- Carries the plus current of one solar string from a panel connector's plug to a lead inside a combiner box.
- Current: 12.8 A continuous. In a fault, 38 A from the other three strings flows until a fuse opens.
- Datum: the shoulder inside the connector body that stops the contact. Plus is towards the plug.
- Body: the bore behind the datum is 6.76 mm or wider. Ahead of it a neck narrows from 5.74 to 5.5 mm at +5, then opens to 6.2 mm.
- The contact enters from behind with its lead attached: 6 mm² stranded copper.
- A split nylon ring rides in on it and opens in front of the neck at +5. The ring is 2.3 mm long with a 0.6 mm wall, and its front end has a 4.24 mm bore. It must hold the contact against the plug's push, assumed 50 N.
- Plug: accepts a 4 mm round pin, tip at +21.
- Shaded outdoor wall, -20 to 40 °C.
- 80,000 a year.

The contact has to conduct, stop at one shoulder and carry a ring that locks it at another. I cold-head it in brass C260, which is ductile enough for this. Turned from 6.6 mm bar, over half the metal would become chips, a poor choice at 80,000 a year. Tin plating protects the contact surfaces.

A 6.6 mm collar, 2 mm thick, meets the datum shoulder. The 5.2 mm shank clears the neck by 0.15 mm a side at its tightest.

The ring must close to 5.5 mm to pass the neck, which brings its bore to 5.5 - 2 x 0.6 = 4.3 mm. So its groove is 4.2 mm in diameter. It is 2.5 mm long, for a 2.3 mm ring. Heading can't form this undercut, so the groove is rolled in afterwards.

The lead is crimped in a 3.5 mm bore, 7 mm deep. The barrel round it has the least section, 10 mm², so 12.8 A gives 1.3 A/mm². The 4 mm pin ends in a cone that finds the plug's socket.

The part in OpenSCAD (millimetres):

```openscad
// Pin contact. z runs towards the plug from the bottom of the crimp bore; the datum shoulder is at z = 3.

$fn = 96;

eps = 0.01;

crimp_end = -7;
crimp_d = 5;
crimp_bore = 3.5;
collar_d = 6.6;
collar = [1, 3];
shank_d = 5.2;
groove_d = 4.2;
pin_catch = 8;
retainer_l = 2.3;
pin_d = 4;
pin_tip = 24;

crimp_barrel = [
    [0, 0], [crimp_bore / 2, 0], [crimp_bore / 2, crimp_end], [crimp_d / 2, crimp_end], [crimp_d / 2, collar[0]],
    [collar_d / 2, collar[0]], [collar_d / 2, collar[1]], [shank_d / 2, collar[1]]
];
pin_nose = [
    [shank_d / 2, pin_catch + 4], [pin_d / 2, pin_catch + 5], [pin_d / 2, pin_tip - 1.2], [0.9, pin_tip], [0, pin_tip]
];
groove_l = retainer_l + 0.2;

// An outline of (radius, z) revolved about z.
rotate_extrude()
    difference() {
        polygon(concat(crimp_barrel, pin_nose));
        translate([groove_d / 2, pin_catch])
            square([shank_d - groove_d / 2, groove_l]);
    }
```
